A closed pump motor is cooled by air blown along its fins. The fan sits on the shaft's rear end. Stations start at the shaft's shoulder and run rearward, in mm.
- Shaft: 16 diameter, with a flat 6.5 from the axis; a circlip sits at 20.3.
- Motor end: its hub stops 4 before the shoulder.
- Cover: inside radius 94.8 as far as 39, then narrowing; the grille's inner face is at 62.5, with the centres of its holes within 58 mm of the axis.
- Air enters through the grille and must leave at the rim.
- 2,850 rpm, no rattle, 4,000 a year.

Polypropylene is light and tough, and moulding makes disc, blades and hub in one shot.

Nine straight radial blades stand on a 160 mm back disc, 2.5 mm thick, on the motor side. Air from the grille meets the open blades and is thrown out at the rim, 14.8 mm inside the cover. The blades reach 36 mm from the shoulder, so they end before the cover narrows, and they drop toward the hub to open the inlet. Being straight and drafted 0.6°, they leave the mould without slides.

The hub is 20 mm long and fits between shoulder and circlip. Its D-shaped bore turns with the flat. It is drafted both ways from a 15.75 mm waist and still measures about 15.94 mm at the mouths, so it grips the shaft along its whole length and can't rattle.

CAD program (FreeCAD, mm):

```python
"""Fan."""

import math

import FreeCAD as App
import Part
from FreeCAD import Vector

FAN_SEAT = 16
FAN_GRIP = 0.25
FAN_FLAT = 6.5
FAN_D, FAN_HUB, FAN_BLADES, FAN_H, FAN_WALL = 160, 20, 9, 36, 2.5
X_AXIS = Vector(1, 0, 0)


def outline(points):
    """A polygon; a third number rounds that corner."""
    corners = [Vector(p[0], p[1], 0) for p in points]
    bends = []
    for i, (p, corner) in enumerate(zip(points, corners)):
        if len(p) < 3:
            bends.append((corner, None, corner))
            continue
        radius = p[2]
        back = (corners[i - 1] - corner).normalize()
        ahead = (corners[(i + 1) % len(corners)] - corner).normalize()
        half = back.getAngle(ahead) / 2
        start = corner + back * (radius / math.tan(half))
        end = corner + ahead * (radius / math.tan(half))
        middle = corner + (back + ahead).normalize() * (radius / math.sin(half) - radius)
        bends.append((start, middle, end))
    edges = []
    for i, (start, middle, end) in enumerate(bends):
        edges.append(Part.makeLine(bends[i - 1][2], start))
        if middle is not None:
            edges.append(Part.Arc(start, middle, end).toShape())
    return Part.Face(Part.Wire(edges))


def turn(points):
    """Revolves (station, radius) points about the X axis."""
    return outline(points).revolve(Vector(0, 0, 0), X_AXIS, 360)


def fan_bore():
    """The two halves of the D bore, drafted from its waist and still tight on the shaft at both mouths."""
    waist = FAN_HUB / 2
    radius = (FAN_SEAT - FAN_GRIP) / 2
    flat = FAN_FLAT - FAN_GRIP / 2
    draft = waist * math.tan(math.radians(0.55))
    bore = turn([(0, 0), (0, radius + draft), (waist, radius), (FAN_HUB, radius + draft), (FAN_HUB, 0)])
    below_flat = outline([(0, -FAN_SEAT), (0, flat + draft), (waist, flat), (FAN_HUB, flat + draft), (FAN_HUB, -FAN_SEAT)])
    below_flat.translate(Vector(0, 0, -FAN_SEAT))
    return bore.common(below_flat.extrude(Vector(0, 0, 2 * FAN_SEAT)))


def blade_section(x, inset):
    """The rectangle of one blade at station x, drawn in by inset all round."""
    inner = FAN_D / 4 + 5 - (FAN_D / 2 - 8) / 2 + inset
    outer = FAN_D / 4 + 5 + (FAN_D / 2 - 8) / 2 - inset
    side = (FAN_WALL - 0.3) / 2 - inset
    return Part.makePolygon([
        Vector(x, inner, -side),
        Vector(x, outer, -side),
        Vector(x, outer, side),
        Vector(x, inner, side),
        Vector(x, inner, -side),
    ])


# Straight blades on a back disc, with a D bore
blade = Part.makeLoft([blade_section(1, 0), blade_section(1 + FAN_H, FAN_H * math.tan(math.radians(0.6)))], True, True)
envelope = turn([(0, 0), (0, FAN_D / 2 - 1), (FAN_H, FAN_D / 2 - 4, 6), (FAN_H, 45, 10), (FAN_HUB - 2, 14), (FAN_HUB - 2, 0)])
# Half a turn keeps the seam of the envelope off the blade
envelope.rotate(Vector(0, 0, 0), X_AXIS, 180)
blade = blade.common(envelope)
blades = [blade.rotated(Vector(0, 0, 0), X_AXIS, i * 360 / FAN_BLADES) for i in range(FAN_BLADES)]

disc = turn([(0, 0), (0, FAN_D / 2), (FAN_WALL, FAN_D / 2), (FAN_WALL, 11.2, 1.2), (FAN_HUB, 10.9), (FAN_HUB, 0)])
fan = disc.multiFuse(blades).removeSplitter()

result = fan.cut(fan_bore())
Part.show(result)
```
